Three gear arbors in a dial gauge need rear bearings. Take x right and y up from the dial's centre, and depth backwards from the ends of three pillars at (11.31, ±11.31) and (-16, 0). Each pillar ends in a 2.97 mm tenon 0.8 mm long, with an M2 thread inside. All pivots are 0.82 mm. Two, at (0, 0) and (-3.15, 9.15), have shoulders 0.1 mm in front of the pillar ends. The third, at (-3.45, -9.39), has its shoulder 6.3 mm deep, with a 4 mm pinion in front of it. That pinion meshes with a 3.97 mm spindle that slides along x = 0, its axis 4 mm deep. A 2 mm dowel at (4.31, 9.15) anchors a hairspring. The room is a 39 mm bore, 10 mm deep. Tooth forces stay under 1 N. Pivots must line up with the front plate within 0.05 mm. 8,000 a year.

Two bearings lie in front of the spindle and one behind it. A separate rear cock would add a joint to the alignment, so I bend one piece: a 1 mm C260 brass plate with a bridge 5 mm wide that steps back past the spindle.

The bridge's inner edge stays 0.4 mm to the left of the spindle, and its face lies 6.3 mm deep, at the third pivot's shoulder. There it ends in a 3.8 mm eye, leaving about 1.5 mm of metal round the hole. The plate is cut away below y = -3 on the left, which makes room for the pinion.

Bending would shift finished holes, so they are sized afterwards, in the same jig as the front plate's. Pivot holes are 0.85 mm. The pillar holes are 3 mm, and the tenons stop 0.2 mm short of the rear face, so the screws clamp the plate itself. The dowel's hole is 0.03 mm tight.

The model, in CadQuery:

```python
"""Upper plate. Its bridge steps back past the spindle to carry the rack pinion.

The part's z = 0 is the plate's rear face, 1 mm behind the pillar ends, and z runs forward.
PLATE_Z, UPPER_Z and BRIDGE_Z are heights forward from the spindle's axis instead.
"""

from math import acos, cos, degrees, radians, sin
import cadquery as cq

TIGHT = 0.03
PLATE_Z = 7
COUNTER_ANGLE = 109
RACK_MODULE = 0.3
RACK_PINION_TEETH = 11
SHIFT = 0.4
RACK_LINE = 1.68
MODULE, WHEEL_TEETH, PINION_TEETH, TAKE_UP_TEETH = 0.16, 114, 11, 110
PIVOT_HOLE = 0.85
UPPER_T = 1
UPPER_RIM = 3
PILLAR_R = 16
PILLAR_H = 3
TENON_D = 3
BRIDGE_X = -7.4
BRIDGE_Z = -2.3
BRIDGE_W = 5
RISER_Y = -5
EYE_D = 3.8
COLLET_D = 4
STUD_D = 2
HAIR_T = 0.1
SEAM = 0.02
HAIR_R, HAIR_HALVES, HAIR_GROWTH = 2.4, 14, (1.07, 1.12)  # the coils lie wider on the side where winding gathers them


def polar(r, angle):
    return r * cos(radians(angle)), r * sin(radians(angle))


MESH, COUNTER_MESH = (MODULE * (teeth + PINION_TEETH) / 2 for teeth in (WHEEL_TEETH, TAKE_UP_TEETH))
DRIVE_ANGLE = -degrees(acos(-(RACK_LINE + RACK_MODULE * (RACK_PINION_TEETH / 2 + SHIFT)) / MESH))
DRIVE, COUNTER = polar(MESH, DRIVE_ANGLE), polar(COUNTER_MESH, COUNTER_ANGLE)
PIVOTS = [(0, 0), COUNTER, DRIVE]
PILLARS = [polar(PILLAR_R, angle) for angle in (45, 180, 315)]
UPPER_Z = PLATE_Z - PILLAR_H - UPPER_T
WRAP_R, EYE_R = ((d + HAIR_T) / 2 + SEAM for d in (COLLET_D, STUD_D))
HAIR_RADII = [HAIR_R * HAIR_GROWTH[0] ** ((k + 1) // 2) * HAIR_GROWTH[1] ** (k // 2) for k in range(HAIR_HALVES)]
STUD = (COUNTER[0] + WRAP_R + 2 * (sum(HAIR_RADII[1::2]) - sum(HAIR_RADII[::2])) + EYE_R, COUNTER[1])


def rounded(workplane, thickness, *corners):
    """A slab on the workplane, its outline from corners (x, y, radius)."""
    slab = workplane.polyline([c[:2] for c in corners]).close().extrude(thickness)
    for x, y, r in corners:
        if r:
            middle = workplane.plane.toWorldCoords((x, y, thickness / 2))
            slab = slab.edges(cq.selectors.NearestToPointSelector(middle.toTuple())).fillet(r)
    return slab


(x, y), rim, corner = PILLARS[0], UPPER_RIM, UPPER_RIM - 0.1
edge, riser, bridge = RISER_Y + UPPER_T + 1, RISER_Y - UPPER_T / 2, BRIDGE_Z - UPPER_Z - UPPER_T / 2
plate = rounded(
    cq.Workplane("XY"), UPPER_T,
    (x + rim, y + rim, corner), (x - rim / 2, y + rim, rim), (COUNTER[0] - 2, COUNTER[1] + rim, rim),
    (-PILLAR_R - rim, 2, corner), (-PILLAR_R - rim, edge, corner),
    (x - rim, edge, 2), (x - rim, -y - rim, corner), (x + rim, -y - rim, corner),
)

# the bent strip, with inner bends of UPPER_T and outer bends of twice that
half, end = UPPER_T / 2, DRIVE[1] - EYE_D / 2
strip = rounded(
    cq.Workplane("YZ", origin=(BRIDGE_X, 0, 0)), BRIDGE_W,
    (edge, 0, 0), (edge, UPPER_T, 0),
    (riser - half, UPPER_T, 2 * UPPER_T), (riser - half, bridge + half, UPPER_T),
    (end, bridge + half, 0), (end, bridge - half, 0),
    (riser + half, bridge - half, 2 * UPPER_T), (riser + half, 0, UPPER_T),
)
eye = cq.Workplane("XY", origin=(*DRIVE, bridge)).circle(EYE_D / 2).extrude(half, both=True)

result = (
    plate.union(strip).union(eye)
    .copyWorkplane(cq.Workplane("XY", origin=(0, 0, UPPER_T)))
    .pushPoints(PIVOTS).hole(PIVOT_HOLE)
    .pushPoints(PILLARS).hole(TENON_D)
    .pushPoints([STUD]).hole(STUD_D - TIGHT)
)
```
